- Lower half of the pod at the end of a drone's arm; it encloses the speed controller.
- Datum: where motor axis and arm axis cross.
- The upper half meets it on the plane of the arm's axis. There the pod's radius is 62 outside and 61 inside, and the halves are bonded.
- Arm tube, 40 mm outside and 38 inside, ends 80 mm inboard. The pod is bonded to it, and riveted through a 3.1 mm hole in the tube's underside, 104 mm inboard.
- The controller, 30 x 58, reaches 3.5 mm below the joint plane; three leads, up to 3.5 mm thick, come through the tube.
- Load: 66 N upward on the motor axis, shared with the upper half.
- Rain falls in through the open motor. The arm rises 5 degrees outward.
- -10 to 50 °C, 600 a year.

Six hundred light, curved parts a year justify an injection mould. Glass-filled nylon gives a 1 mm wall enough stiffness.

The bowl curves down to a flat floor 32 mm below the joint, well clear of the controller. It narrows into a neck that meets the tube flush, then into half a spigot, 40 mm long with a 1.5 mm wall, for the tube's bore. Bonded to the upper half, the neck is a closed section: 66 N × 72 mm over about 1,270 mm³ is roughly 4 MPa.

All surfaces open toward the joint plane, so the mould needs no slides. Even the spigot's end leans, to release. A lip standing 2.5 mm above the joint centres the upper half while the glue sets.

Because the arm rises outward, water collects on the inboard side of the floor. The 4 mm drain is there, 25 mm from the motor axis. A second hole takes the tube's rivet.

The model, in build123d:

```python
"""Pod bowl."""

import functools
import math
from build123d import *

ARM_L = 808  # along the arm to the motor's axis: 1,600 wheelbase at the propellers
GLUE = 0.2  # glue line
RIVET_HOLE = 3.1
TUBE_D = 40
TUBE_ID = 38
TUBE_TO = 728
POD_R = 62
POD_RIM_R = 58
POD_FOOT_R = 30
POD_TOP = 25
POD_WALL = 1
NECK = [(-80, 20, 20, 0), (-72, 20.6, 20.3, 0), (-64, 23.5, 21, 0), (-56, 29, 22, 0), (-48, 36, 22.5, 0)]
POD_SPIGOT_L = 40
POD_BORE = 34.6
POD_RIVET_AT = 704
POD_LIP_H = 2.5
POD_RIM_T = 1.6
UP, DOWN = (Align.CENTER, Align.CENTER, Align.MIN), (Align.CENTER, Align.CENTER, Align.MAX)
AGAINST_X = Rot(0, -90, 0)


def polar(radius, angle):
    return radius * math.cos(math.radians(angle)), radius * math.sin(math.radians(angle))


def circle_of(diameter, count=4, first=45):
    return [polar(diameter / 2, first + 360 * k / count) for k in range(count)]


def bulge(width, height):
    """The radius of an arc that starts upright and draws in by width over height."""
    return (width**2 + height**2) / (2 * width)


def flared(rows, inset=0.0):
    """A trumpet along x through ovals (x, half width, half height, rise of the widest line)."""
    with BuildPart() as part:
        for k, (x, wide, high, rise) in enumerate(rows):
            before, after = rows[max(k - 1, 0)], rows[min(k + 1, len(rows) - 1)]
            lean = [math.hypot(1, (after[i] - before[i]) / (after[0] - before[0])) for i in (1, 2)]
            with BuildSketch(Plane.YZ.offset(x)):
                with BuildLine():
                    ring = [Vector(u * (wide - inset * lean[0]), rise * (1 - v * v) + v * (high - inset * lean[1])) for u, v in circle_of(2, 24, 90)]
                    add(Edge.make_spline(ring, periodic=True, parameters=list(range(25))))
                make_face()
        loft()
    return part.part


POD_RIVET_X, POD_DRAIN_X = POD_RIVET_AT - ARM_L, 5 - POD_FOOT_R


@functools.cache
def pod_body(inset=0.0):
    """Bowl, neck and spigot as one; with inset, the room inside. The spigot's end leans both ways from the parting."""
    neck, bottom, top = TUBE_TO - ARM_L, POD_FOOT_R - POD_R + inset, POD_TOP - POD_RIM_T * inset / POD_WALL
    belly, arch = POD_R - inset, bulge(POD_R - POD_RIM_R, POD_TOP) - inset
    rim, radius = (belly - arch + math.sqrt(arch**2 - top**2), top), POD_BORE / 2 if inset else TUBE_ID / 2 - GLUE
    rows = [(x, POD_BORE / 2 + inset + 0.2, POD_BORE / 2 + inset + 0.2, 0) if inset and x == neck else (x, *rest) for x, *rest in NECK]
    with BuildPart() as part:
        with BuildSketch(Plane.XZ) as section:
            with BuildLine():
                TangentArc((belly, 0), (POD_FOOT_R, bottom), tangent=(0, -1))
                TangentArc((belly, 0), rim, tangent=(0, 1))
                Polyline(rim, (0, top), (0, bottom), (POD_FOOT_R, bottom))
            make_face()
            fillet(section.vertices().sort_by_distance(rim)[0], 2.5 - inset)
        revolve(axis=Axis.Z)
        add(flared(rows, inset))
        with Locations(Pos(neck, 0, 0) * AGAINST_X):
            Cylinder(radius, POD_SPIGOT_L + 1, align=UP)
        with BuildSketch(Plane.XZ):
            Polygon((neck - POD_SPIGOT_L, 0), (neck - POD_SPIGOT_L + 2, TUBE_D * 0.75), (-ARM_L, 0), (neck - POD_SPIGOT_L + 2, -TUBE_D * 0.75), align=None)
        extrude(amount=TUBE_D, both=True, mode=Mode.SUBTRACT)
    return part.part


def bowl_lip():
    """Centres the upper half."""
    out = POD_R - POD_WALL - 0.1
    with BuildPart() as lip:
        with BuildSketch(Plane.XZ):
            Polygon((out - 0.1, POD_LIP_H), (out - 1, POD_LIP_H), (out - 1.3, -12), (out + 0.7, -2), (out + 0.7, 0), (out, 0), align=None)
        revolve(axis=Axis.Z)
        with BuildSketch(Plane.XZ):
            Polygon((-39, 2 * POD_LIP_H), (-40, -15), (-2 * POD_R, -15), (-2 * POD_R, 2 * POD_LIP_H), align=None)
        extrude(amount=2 * POD_R, both=True, mode=Mode.SUBTRACT)
    return lip.part


def bowl_holes():
    """For the rivet, and a drain."""
    return [Pos(x, 0, -10) * Cylinder(d / 2, POD_R, align=DOWN) for x, d in ((POD_RIVET_X, RIVET_HOLE), (POD_DRAIN_X, 4))]


holes = bowl_holes()
with BuildPart() as bowl:
    add(pod_body())
    add(pod_body(POD_WALL), mode=Mode.SUBTRACT)
    split(bisect_by=Plane.XY, keep=Keep.BOTTOM)
    add(bowl_lip())
    add(holes, mode=Mode.SUBTRACT)

result = bowl.part
```
